- Seals the gap between the shut lid of a thermal cycler and the deck round its sample plate, and is what the lid comes to rest on.
- Datum: the lid's underside, centre of its window.
- Lid: window 140.4 x 98.4 mm, corner radius 4.2, in a 2.5 mm floor. The skirt must go in by hand, without screws.
- Deck: flat floor 6.5 mm below the datum, free between the plate's corner guides (133.4 x 91.2 outside) and a wall at 164 x 146.
- Platen: 134 x 94.5 mm, slides up and down through the middle at up to 105 °C. Its stop lugs hang 5.8 mm above the datum.
- Closing force on the seal: about 15 N at most, as the lid is shut with one hand.
- Wiped with isopropanol or 70% ethanol.
- 4,000 a year.

Silicone is the choice because the platen passes within 2 mm at 105 °C and the seal is wiped with alcohol. It is moulded in one piece, with only small undercuts that the rubber can stretch over.

The sealing edge is a lip that flares outward at 45°, 3 mm high and 0.85 mm thick. It reaches 0.8 mm below the deck's floor when free, so closing the lid bends it instead of compressing a solid section. That is how the force is meant to stay under 15 N, still to be tested. Above the lip a 6 mm thick body, 150 x 108 mm outside, bears against the lid's underside.

A 1.2 mm neck fills the window, and catches 1.3 mm wide hook over the floor's upper edge. They run 100 mm along the long sides and 70 mm along the short ones, and stop short of the corners, where the neck is stiffest to fold. The opening of 138 x 96 mm leaves the platen 2 mm and 0.75 mm a side.

The part in OpenSCAD (millimetres):

```openscad
// Skirt. Its thin lip flares out and bends on the deck under 10 to 15 N.
// Drawn where it lies in the cycler with the lid shut, z up: the datum, at the centre of the window on the lid's underside, is at (0, 63, 155).

$fn = 96;

WALL = 2.5;
BLOCK_Y = 63;
RECESS_Z = 148.5;
LID_Z = 155;
SKIRT = [156, 114];
SKIRT_W = 9;
LIP = 3;
LIP_W = 1.2;
LIP_SQUEEZE = 0.8;
STACK = [0, BLOCK_Y];
eps = 0.01;

function grown(size, by) = [for (s = size) s + 2 * by];

inner = grown(SKIRT, -SKIRT_W);
floor_z = LID_Z + WALL;
tip = RECESS_Z - LIP_SQUEEZE;

// A block (width, length) with corner radius r that has its size at height start and narrows toward end.
module pad(size, start, end, r, draft = 0) {
    h = end - start;
    hull()
        for (x = [-1, 1], y = [-1, 1])
            translate([x * (size[0] / 2 - r), y * (size[1] / 2 - r), start])
                cylinder(h = h, r1 = r, r2 = r - h * tan(draft));
}

module skirt() {
    difference() {
        union() {
            pad(SKIRT, tip, tip + LIP, 12, 45);
            pad(grown(SKIRT, -LIP), tip + LIP, LID_Z, 12 - LIP);
            pad(grown(inner, 1.2), LID_Z, floor_z + 1.5, 4.2);
            // catches behind the window's edge
            for (size = [[100, inner[1] + 5], [inner[0] + 5, 70]])
                pad(size, floor_z, floor_z + 1.5, 1);
        }
        pad(inner, tip, floor_z + 2, 3);
        pad(grown(SKIRT, eps - LIP_W), tip - eps, tip + LIP, 12 - LIP_W + eps, 45);
    }
}

translate(STACK) skirt();
```
